This is the lower half of a portable gas heater's barrel, carrying burner and fan. Measure x back from the outlet, and angles from the bottom.

- Upper half: joins in the axis plane. Outer radius 96 mm to x 62, 100 mm from x 70 to 383. M4 holes each side at x 21 (104 mm off axis), 105, 228 and 351 (108 mm). Its lip leaves 113.6 mm flat each side of the axis, 109.6 at the nose.
- Base seats: 41.5° each side, 4 mm holes at x 184 and 340.
- Burner spacers: 60° each side, x 83 and 141, for 3.5 mm screws.
- Motor feet: 52° each side, x 333, M4.
- Rear guard: M4 threads at radius 91.4 mm, 39.2° and 80.8° each side.
- A 6 mm gas tube enters radially at x 270, 26° toward the left seen from the rear, and must shift 13 mm rearward during assembly. Its opening is sealed afterwards.
- Three lead grommets at the bottom: 16 mm at x 226, 10 mm at x 250 and 338.
- Lifting load 220 N; 50,000 a year.

At 50,000 a year a press tool pays, so the half barrel is pressed from 0.8 mm DC01 steel, trimmed, pierced and powder coated. A half cylinder that ends at the axis plane has no undercut. The step from 96 to 100 mm is a ramp 8 mm long with rounded ends.

The joining flange reaches 113.4 mm from the axis, or 109.4 mm at the nose, so it lies flat inside the upper half's lip. Both ends turn inward to an opening of 93.6 mm radius, which stiffens the edges. At the rear, four rounded ears widen this ledge under the guard's screws, because 91.4 mm lies inside the opening.

The gas tube's hole is 32 mm: 6 mm of tube, 13 mm of travel rearward, and as much ahead, so that a round grommet centred on the tube can close it afterwards. The base screws cut their own thread in 2.6 mm holes; the spacers' screws pass through 4 mm holes and the M4 screws through 4.5 mm ones. All holes are pierced after forming, so they keep their places.

CAD program (FreeCAD, mm):

```python
"""Lower shell.

x is 0 at the outlet and negative behind it, y points left seen from the rear, and z up.
Angles count from the top toward -y, so the bottom is at 180 degrees.
"""

from math import atan, cos, degrees, radians, sin, tan
import FreeCAD as App
import Part
from FreeCAD import Vector

T = 0.8
SIDE_T = 1.2
PILOT = {2.9: 2.2, 3.5: 2.6, 4.2: 3.2}
CLEAR = {3: 3.4, 3.5: 4, 4: 4.5, 4.2: 4.8}
BARREL_R, NOSE_R, LENGTH, RIM = 100, 96, 383, 2.4
STEP_X, STEP_L, BLEND = -62, 8, 5
FLANGE, ROOT_R = 16, 1.6
SEAM_X = (-21, -105, -228, -351)
GROMMET_X, GROMMET_D = (-226, -338, -250), (16, 10, 10)  # for the thermocouple's, the motor's and the spark's leads
RISER_X = -270
PASS_D = 32
EAR_D, EAR_EDGE = 18, 5.5  # ears on the rear rim take the guard's screws
SPLAY = 20.5
SEAT_ANGLE = 41.5
SEAT_SCREW = 7
SEAT_X = (-184, -340)
SPACER_X = (-83, -141)
MOUNT_ANGLE, MOUNT_SCREW_X = 128, -333
MOTOR_SCREW_R = 26
SPOKE_EYE = 5.5
SPOKE_L = 72.5
SPOKE_SPREAD = 24
TIP_HOLE = 5
SOCKET = (6.2, 14)
SOLENOID_AT = (-216, -28)
SOLENOID_PORT = (22, 17)


def polar(r, angle):
    return Vector(r * cos(radians(angle)), r * sin(radians(angle)), 0)


def place(position, axis=Vector(0, 0, 1), angle=0):
    return App.Placement(position, App.Rotation(axis, angle))


def on_spokes(x):
    """Points at x along the guard's lower spokes, seen from the rear."""
    return [
        polar(MOTOR_SCREW_R, a)
        + polar(x, a + side * SPOKE_SPREAD)
        + polar(side * SPOKE_EYE, a + side * SPOKE_SPREAD + 90)
        for a in (210, 330)
        for side in (1, -1)
    ]


CORNER = polar(BARREL_R + SIDE_T / 2, SEAT_ANGLE - 90) - polar(SEAT_SCREW, SEAT_ANGLE)
FAR = place(Vector(0, CORNER.x, CORNER.y), Vector(1, 0, 0), 90 + SPLAY) * place(Vector(0, 0, -SIDE_T / 2))  # outer face of the base's left side, z inward
SOLENOID = FAR * place(Vector(*SOLENOID_AT, SIDE_T))
SOLENOID_OUT = place(Vector(0, 0, 0), Vector(0, 0, 1), 180) * place(Vector(SOLENOID_PORT[0], 0, SOLENOID_PORT[1]), Vector(0, 1, 0), 90)
END = (SOLENOID * SOLENOID_OUT).multVec(Vector(0, 0, -SOCKET[1]))
PASS = (180 - degrees(atan(END.y / END.z)), RISER_X)
SEAM_SCREWS = [(x, side * ((NOSE_R if x > STEP_X else BARREL_R) + FLANGE / 2)) for side in (-1, 1) for x in SEAM_X]
SPACER_SCREWS = [(a, x) for x in SPACER_X for a in (120, 240)]
SEAT_SCREWS = [(180 + side * SEAT_ANGLE, x) for side in (-1, 1) for x in SEAT_X]
MOUNT_SCREWS = [(side * MOUNT_ANGLE, MOUNT_SCREW_X) for side in (1, -1)]
RIM_SCREWS = on_spokes(SPOKE_L - TIP_HOLE)
EARS = on_spokes(SPOKE_L - TIP_HOLE + EAR_D / 2 - EAR_EDGE)


def corner_arc(start, corner, end):
    """The arc from start to end that rounds the corner between them."""
    middle = (start + end) * 0.5
    half = start.distanceToPoint(middle)
    side = start.distanceToPoint(corner)
    return Part.Arc(start, middle + (corner - middle) * (half / (half + side)), end).toShape()


def barrel_plan(grow, inset, z=0):
    """Half of the barrel's plan with its step, wider by grow and offset inward by inset."""
    slope = atan((BARREL_R - NOSE_R) / STEP_L)
    x = STEP_X - inset * tan(slope / 2)
    nose, main = NOSE_R + grow - inset, BARREL_R + grow - inset
    trim = BLEND * tan(slope / 2)  # from a corner of the step to the end of its blend
    dx, dy = trim * cos(slope), trim * sin(slope)
    nose_start = Vector(x + trim, nose, z)
    nose_end = Vector(x - dx, nose + dy, z)
    main_start = Vector(x - STEP_L + dx, main - dy, z)
    main_end = Vector(x - STEP_L - trim, main, z)
    sides = Part.makePolygon([
        main_end,
        Vector(RIM - LENGTH, main, z),
        Vector(RIM - LENGTH, 0, z),
        Vector(-RIM, 0, z),
        Vector(-RIM, nose, z),
        nose_start,
    ])
    return Part.Face(Part.Wire([
        sides,
        corner_arc(nose_start, Vector(x, nose, z), nose_end),
        Part.LineSegment(nose_end, main_start).toShape(),
        corner_arc(main_start, Vector(x - STEP_L, main, z), main_end),
    ]))


def shell_form(inset):
    """The solid under a half shell's outer (inset 0) or inner (inset T) face, between the rims."""
    level = inset - T
    barrel = barrel_plan(0, inset).revolve(Vector(0, 0, 0), Vector(-1, 0, 0), 180)
    # its flanges lie inside the upper shell's lips
    flange = barrel_plan(FLANGE, ROOT_R + T + 0.2, level).extrude(Vector(0, 0, FLANGE))
    flanges = flange.fuse(flange.mirror(Vector(0, 0, 0), Vector(0, 1, 0))).removeSplitter()
    roots = App.BoundBox(
        2 * RIM - LENGTH, -BARREL_R - 1, level - 0.01,
        -2 * RIM, BARREL_R + 1, level + 0.01,
    )
    form = barrel.fuse(flanges).removeSplitter()
    return form.makeFillet(ROOT_R + inset, [e for e in form.Edges if roots.isInside(e.CenterOfMass)])


def rim_forms(inset):
    """The solids under the two ends, which are rolled inward."""
    corner = RIM - inset - 0.2
    ends = []
    for r, end, inward in ((NOSE_R, 0, -1), (BARREL_R, -LENGTH, 1)):
        face_x = end + inward * inset
        roll_start = Vector(face_x + inward * corner, r - inset, 0)
        roll_end = Vector(face_x, r - inset - corner, 0)
        sides = Part.makePolygon([
            roll_end,
            Vector(face_x, 0, 0),
            Vector(end + inward * RIM, 0, 0),
            Vector(end + inward * RIM, r - inset, 0),
            roll_start,
        ])
        roll = corner_arc(roll_start, Vector(face_x, r - inset, 0), roll_end)
        profile = Part.Face(Part.Wire([sides, roll]))
        ends.append(profile.revolve(Vector(0, 0, 0), Vector(-1, 0, 0), 180))
    return Part.makeCompound(ends)


def radial_holes(d, places):
    """Cutters for round holes through the barrel at (angle, x)."""
    cutters = []
    for angle, x in places:
        out = Vector(0, -sin(radians(angle)), cos(radians(angle)))
        cutters.append(Part.makeCylinder(d / 2, 8, Vector(x, 0, 0) + out * (BARREL_R - 4), out))
    return cutters


def rear_cylinders(d, reach, points):
    """Cylinders reaching both ways from the rear end, at points seen from the rear."""
    return [
        Part.makeCylinder(d / 2, 2 * reach, Vector(reach - LENGTH, -p.x, p.y), Vector(-1, 0, 0))
        for p in points
    ]


# rolled rims, open inside but for the ears
ears = rear_cylinders(EAR_D, 4, EARS)
opening = Part.makeCylinder(NOSE_R - RIM, LENGTH, Vector(-LENGTH, 0, 0), Vector(1, 0, 0)).cut(ears)
above = Part.makeBox(
    2 * LENGTH, 3 * BARREL_R, BARREL_R,
    Vector(-1.5 * LENGTH, -1.5 * BARREL_R, -T - 2 * ROOT_R),
)
rims = rim_forms(0).cut(rim_forms(T)).cut(opening).cut(above)

shell = shell_form(0).cut(shell_form(T)).fuse(rims).removeSplitter()

# screw holes in the flanges and the rear rim
shell = shell.cut([Part.makeCylinder(CLEAR[4] / 2, 2 * RIM, Vector(x, y, -RIM)) for x, y in SEAM_SCREWS])
shell = shell.cut(rear_cylinders(CLEAR[4], RIM, RIM_SCREWS))

# holes in the barrel
for d, places in (
    (CLEAR[3.5], SPACER_SCREWS),
    (PILOT[3.5], SEAT_SCREWS),
    (CLEAR[4], MOUNT_SCREWS),
    *((d, [(180, x)]) for d, x in zip(GROMMET_D, GROMMET_X)),
    (PASS_D, [PASS]),
):
    shell = shell.cut(radial_holes(d, places))

result = shell
Part.show(result)
```
